It holds a motor beside a thumbstick's guide and carries the guide's outer bush. Origin on the guide's axis, x outward, z up, mm. Ten a year.
- Frame arm: end face y=-13.2, x=6 to 10, z=-8 to 2.8, under a roof. Corner at x=10 chamfered 0.4, which clears the fillet of a lip. Keyway at z=-3, 1.2 wide, 0.7 deep. M2 tapped holes at x=8, z=-0.5 and -5.5, for M2 × 10 bolts; thread 7 deep.
- Motor: axis 12.15 from the guide's, toward -y and 35° down; face x=17. Can Ø16, pilot Ø5.98 × 0.7, three M1.6 on Ø10, thread 1.5 deep, screws 2.5 long. Two Ø0.6 leads pass forward along the can.
- Pinion Ø3.9, x=10.7 to 14.7; gear Ø21.45, x=11.9 to 13.1, boss to 14.4.
- Bush Ø2.96, x=14.7 to 17.7; shaft Ø1.47 runs on outward.
- Gear centres within 0.03; tooth load up to 8.2 N.
- Lowest point allowed: z=-18.

The gears' centre distance is the size that matters, so the bush and the motor's pilot sit in one piece. It is printed in tough resin, pocket up, with both seats undersize. These are then drilled and reamed in one jig, to Ø3 and Ø6.

A 3.3 mm plate carries the bush's lug and a Ø19 collar round the can. The collar is cut away where the can reaches furthest out, and slotted for the leads. Under the motor's screws the wall is 1.2 mm, so they take 1.3 of the 1.5 mm of thread and don't bottom.

From the plate a leg, 3.8 mm thick, reaches back past gear and pinion to the arm. It keeps that thickness under the bolts, which leaves them 6.2 mm in the arm. A key sets its height, and a lip on the arm's outer face sets its place along x. Fillets ease the roots of leg and lip.

Beyond the bush an open groove, 2 mm wide, clears the shaft.

The part in FreeCAD (millimetres):

```python
"""Y motor mount. Motor plate with a collar and the bush's lug, and a leg that reaches past the pinion to the body's arm. Drawn as finished, with stock at 0; for the print, set stock to what is left on the radius of both seats for drill and reamer."""

from math import cos, radians, sin
import FreeCAD as App
import Part
from FreeCAD import Vector

MODULE = 0.3
GEAR_TEETH, PINION_TEETH = 70, 11
CENTRES = MODULE * (GEAR_TEETH + PINION_TEETH) / 2
GEAR_AT = 11.9
GEAR_LENGTH = 2.5
DIP = 35  # the line of centres falls by this angle toward the motor
MOTOR_OUT, MOTOR_DROP = CENTRES * cos(radians(DIP)), CENTRES * sin(radians(DIP))
MOTOR_AT = 17
MOTOR_D = 16
PILOT_SEAT = 6
MOTOR_BOLTS = 3
MOTOR_BOLT_R = 5
CAP_D = 17.4
LEAD_WAY = 2.6  # slot for the motor's leads
AXIS_HEIGHT = MOTOR_DROP + CAP_D / 2
PRINT_PLAY = 0.2
PRINT_GAP = 0.3
BUSH_D, BUSH_LENGTH = 3, 3
BUSH_AT = GEAR_AT + GEAR_LENGTH + PRINT_GAP
BUSH_SEAT_END = BUSH_AT + BUSH_LENGTH
GEAR_WALL = 8
WALL = 2
BODY_BOTTOM = -8
ARM_THICKNESS = 4
ARM_END = 13.2
BODY_OUT = GEAR_WALL + WALL
BOLT_AT, BOLT_HEIGHTS = BODY_OUT - ARM_THICKNESS / 2, (-0.5, -5.5)
KEY_WIDTH, KEY_DEPTH = 1.2, 0.7  # locates each mount on its arm
KEY_HEIGHT = sum(BOLT_HEIGHTS) / 2
M2_CLEAR = 2.2
M16_CLEAR = 1.8
PLATE_FROM, PLATE_TO, COLLAR_TO, COLLAR_D = 15.2, 18.5, 21.2, 19
MOUNT_TOP, COLLAR_GAP = 2.7, 10
LUG_R, LUG_TOP, LUG_SLIT = 4.8, 1.6, 2
LEG_OUT, LEG_CORNER_R, LEG_ROOT_R = 17, 2, 1
LIP_IN, LIP_THICKNESS, LIP_ROOT_R = 12.3, 1, 0.4  # the shoulder on which a mount stops against its arm
BOLT_WALL, BOLT_RECESS_D, PILOT_RECESS_D = 1.2, 4, 7  # the bolts take 1.3 of the motor's 1.5 of thread
LEAD_IN = 0.3
X, Y, Z = Vector(1, 0, 0), Vector(0, 1, 0), Vector(0, 0, 1)
stock = 0.0

# Motor's frame: z along the shaft, x away from the gear on the line of centres
motor_face = App.Placement(Vector(MOTOR_AT, -MOTOR_OUT, -MOTOR_DROP),
                           App.Rotation(Vector(1, 1, 1), 120) * App.Rotation(Z, 180 + DIP)).toMatrix()

thickness = PLATE_TO - PLATE_FROM
lug = Part.makeCylinder(LUG_R, thickness, Vector(PLATE_FROM, 0, 0), X)
lug = lug.cut(Part.makeBox(thickness, 2 * LUG_R, LUG_R, Vector(PLATE_FROM, -LUG_R, LUG_TOP)))
outline = [(-LEG_OUT, BODY_BOTTOM), (-LUG_R, BODY_BOTTOM), (-BUSH_D, LUG_TOP), (-LUG_R, MOUNT_TOP),
           (-LEG_OUT, MOUNT_TOP), (-LEG_OUT, BODY_BOTTOM)]
plate = Part.Face(Part.makePolygon([Vector(PLATE_FROM, y, z) for y, z in outline])).extrude(X * thickness)
plate = plate.makeFillet(LEG_CORNER_R, [e for e in plate.Edges
                                        if all(abs(v.X - PLATE_TO) < 1e-3 and abs(v.Y + LEG_OUT) < 1e-3 for v in e.Vertexes)])
collar = Part.makeCylinder(COLLAR_D / 2, COLLAR_TO - PLATE_FROM, Vector(0, 0, PLATE_FROM - MOTOR_AT)).transformed(motor_face)
collar = collar.common(Part.makeBox(COLLAR_TO - PLATE_FROM, COLLAR_D, COLLAR_D, Vector(PLATE_FROM, -LEG_OUT, -AXIS_HEIGHT)))
mount = plate.fuse(lug).removeSplitter().fuse(collar).removeSplitter()

# Leg, bolted to the arm's end at its full thickness, with its lip and key
tip, back = BODY_OUT - ARM_THICKNESS, BODY_OUT + LIP_THICKNESS
outline = [(tip, -LEG_OUT), (PLATE_FROM, -LEG_OUT), (PLATE_FROM, -ARM_END), (back + ARM_END - LIP_IN, -ARM_END),
           (back, -LIP_IN), (BODY_OUT, -LIP_IN), (BODY_OUT, -ARM_END), (tip, -ARM_END), (tip, -LEG_OUT)]
leg = Part.Face(Part.makePolygon([Vector(x, y, BODY_BOTTOM) for x, y in outline])).extrude(Z * (MOUNT_TOP - BODY_BOTTOM))
mount = mount.fuse(leg).removeSplitter()
for x, radius in ((BODY_OUT, LIP_ROOT_R), (PLATE_FROM, LEG_ROOT_R)):
    mount = mount.makeFillet(radius, [e for e in mount.Edges
                                      if all(abs(v.X - x) < 1e-3 and abs(v.Y + ARM_END) < 1e-3 for v in e.Vertexes)])
key_depth, key_width = KEY_DEPTH - PRINT_PLAY, KEY_WIDTH - PRINT_PLAY
key = Part.makeBox(ARM_THICKNESS, 2 * key_depth, key_width, Vector(tip, -ARM_END - key_depth, KEY_HEIGHT - key_width / 2))
key = key.makeChamfer(LEAD_IN, [e for e in key.Edges
                                if abs(e.CenterOfMass.x - tip) < 1e-3 and e.BoundBox.YLength > key_depth])
mount = mount.fuse(key).removeSplitter()
for z in BOLT_HEIGHTS:
    mount = mount.cut(Part.makeCylinder(M2_CLEAR / 2, LEG_OUT - ARM_END, Vector(BOLT_AT, -LEG_OUT, z), Y))

# Motor seat: pocket, gap where the can stands out of the collar, and the leads' way
depth, wall = COLLAR_TO - MOTOR_AT, MOTOR_AT - PLATE_FROM
pocket = MOTOR_D + PRINT_PLAY
gap_length, way_length = COLLAR_D - pocket + 1, COLLAR_D - MOTOR_D + 1
mount = mount.cut(Part.makeCylinder(pocket / 2, depth).transformed(motor_face))
mount = mount.cut(Part.makeCone(pocket / 2, pocket / 2 + LEAD_IN, LEAD_IN, Vector(0, 0, depth - LEAD_IN)).transformed(motor_face))
mount = mount.cut(Part.makeBox(depth, gap_length, COLLAR_GAP,
                               Vector(MOTOR_AT, -MOTOR_OUT - pocket / 2 - gap_length / 2, -MOTOR_DROP - COLLAR_GAP / 2)))
mount = mount.cut(Part.makeBox(LEAD_WAY, way_length, depth + wall,
                               Vector(-LEAD_WAY / 2, COLLAR_D / 2 - way_length / 2, -wall)).transformed(motor_face))

# The pilot's seat, three bolt holes, and the recess for the bolts' heads
seat, mouth = PILOT_SEAT / 2 - stock, (PILOT_SEAT + LEAD_IN) / 2
tools = [Part.makeCylinder(seat, wall, Vector(0, 0, -wall)),
         Part.makeCone(seat, mouth, mouth - seat, Vector(0, 0, seat - mouth)),
         Part.makeCylinder(PILOT_RECESS_D / 2, wall, Vector(0, 0, -BOLT_WALL - wall))]
for i in range(MOTOR_BOLTS):
    angle = 180 + i * 360 / MOTOR_BOLTS
    hole = Part.makeCylinder(M16_CLEAR / 2, wall, Vector(-MOTOR_BOLT_R, 0, -wall))
    recess = Part.makeCylinder(BOLT_RECESS_D / 2, wall, Vector(-MOTOR_BOLT_R, 0, -BOLT_WALL - wall))
    tools += [hole.rotated(Vector(), Z, angle), recess.rotated(Vector(), Z, angle)]
for tool in tools:
    mount = mount.cut(tool.transformed(motor_face))

# Bush seat, and the open groove that clears the shaft
seat, mouth = BUSH_D / 2 - stock, BUSH_D / 2 + LEAD_IN / 2
mount = mount.cut(Part.makeCylinder(seat, BUSH_SEAT_END - PLATE_FROM, Vector(PLATE_FROM, 0, 0), X))
mount = mount.cut(Part.makeCone(mouth, seat, mouth - seat, Vector(PLATE_FROM, 0, 0), X))
r = LUG_SLIT / 2
left, right = Vector(PLATE_FROM, -r, 0), Vector(PLATE_FROM, r, 0)
arc = Part.Arc(left, Vector(PLATE_FROM, 0, -r), right).toShape()
sides = Part.makePolygon([right, right + Z * (2 * LUG_TOP), left + Z * (2 * LUG_TOP), left])
groove = Part.Face(Part.Wire([arc] + sides.Edges)).extrude(X * thickness)
mount = mount.cut(groove)

result = mount.removeSplitter()
Part.show(result)
```
